Each drive wheel of our delivery robot moves up and down on two upright guides. Please design the guide; four a robot, 8,000 a year.

Datum: top face of the bottom plate. The plate is 6 mm thick, with a reamed 10 mm hole for the guide's foot, and the foot can be held from below through that hole by an M6 screw with a washer. The top passes through a 6 mm block with a 12.03 mm bore, whose upper face is 160 mm above the datum; an M6 screw and a 17 mm washer hold the block down there.

A sealed linear ball bushing runs on the guide: 12 mm bore, 57 mm long, travel 22 down and 15 up. The wheel presses with 168 N on a level floor and about 240 N at the top of its travel, 47 mm outside the pair of guides. The foot's position sets the pitch between guides, 90 mm. Floor dust reaches it.

Balls run straight on this surface, so it must be hard and ground. Ready-made 12 mm hardened shafting gives that, and leaves only the ends to machine.

The wheel's overhang makes up to 240 × 47 = 11.3 N m for two guides. If one section took a guide's whole half, 5,640 / 170 mm³ gives 33 MPa, so the bushing sets the diameter and not strength.

The lower end has a turned spigot, 9.98 mm by 5 long. It locates in the reamed hole, and its shoulder stands on the plate. As the plate is 6 mm thick, the spigot stops 1 mm short of the underside, and the screw can pull the shoulder down tight.

Overall length is 165 mm, which brings the top level with the block. Both ends have M6 threads 16 mm deep in the soft core, and 0.5 mm chamfers that lead into bushing and block.

CAD program (FreeCAD, mm):

```python
"""Guide. Its spigot stands in the bottom plate. z = 0 is the spigot's tip, 5 mm below the plate's top face."""

import FreeCAD as App
import Part
from FreeCAD import Vector

TAP_DRILL = {3: 2.5, 4: 3.3, 5: 4.2, 6: 5, 10: 8.5}
PLATE_Z = 82
PLATE_T = 6
DECK_Z = 248
PLATE_TOP = PLATE_Z + PLATE_T
POST_L = DECK_Z - PLATE_TOP
TAP_DEPTH = 16
GUIDE_D = 12
GUIDE_SPIGOT = (9.98, 5)


def blind_tap(thread, depth=TAP_DEPTH):
    """The room of a blind tapped hole that runs along z."""
    core, drilled = TAP_DRILL[thread] / 2, depth + 4
    room = Part.makeCylinder(thread / 2, depth)
    drill = Part.makeCylinder(core, drilled - depth, Vector(0, 0, depth))
    tip = Part.makeCone(core, 0, 0.6 * core, Vector(0, 0, drilled))
    return room.multiFuse([drill, tip]).removeSplitter()


def tapped_rod(d, length, thread):
    """A chamfered rod with a blind tapped hole in each end."""
    hole = blind_tap(thread)
    rod = Part.makeCylinder(d / 2, length)
    rod = rod.makeChamfer(0.5, [e for e in rod.Edges if isinstance(e.Curve, Part.Circle)])
    down = App.Placement(Vector(0, 0, length), App.Rotation(Vector(1, 0, 0), 180))
    return rod.cut(hole).cut(hole.transformed(down.toMatrix()))


d, length = GUIDE_SPIGOT
spigot = Part.makeCone(d / 2 - 0.5, d / 2, 0.5)
spigot = spigot.fuse(Part.makeCylinder(d / 2, length - 0.5, Vector(0, 0, 0.5)))
part = tapped_rod(GUIDE_D, POST_L + length, 6)
part = part.cut(Part.makeCylinder(GUIDE_D, length).cut(spigot))

result = part.removeSplitter()
Part.show(result)
```
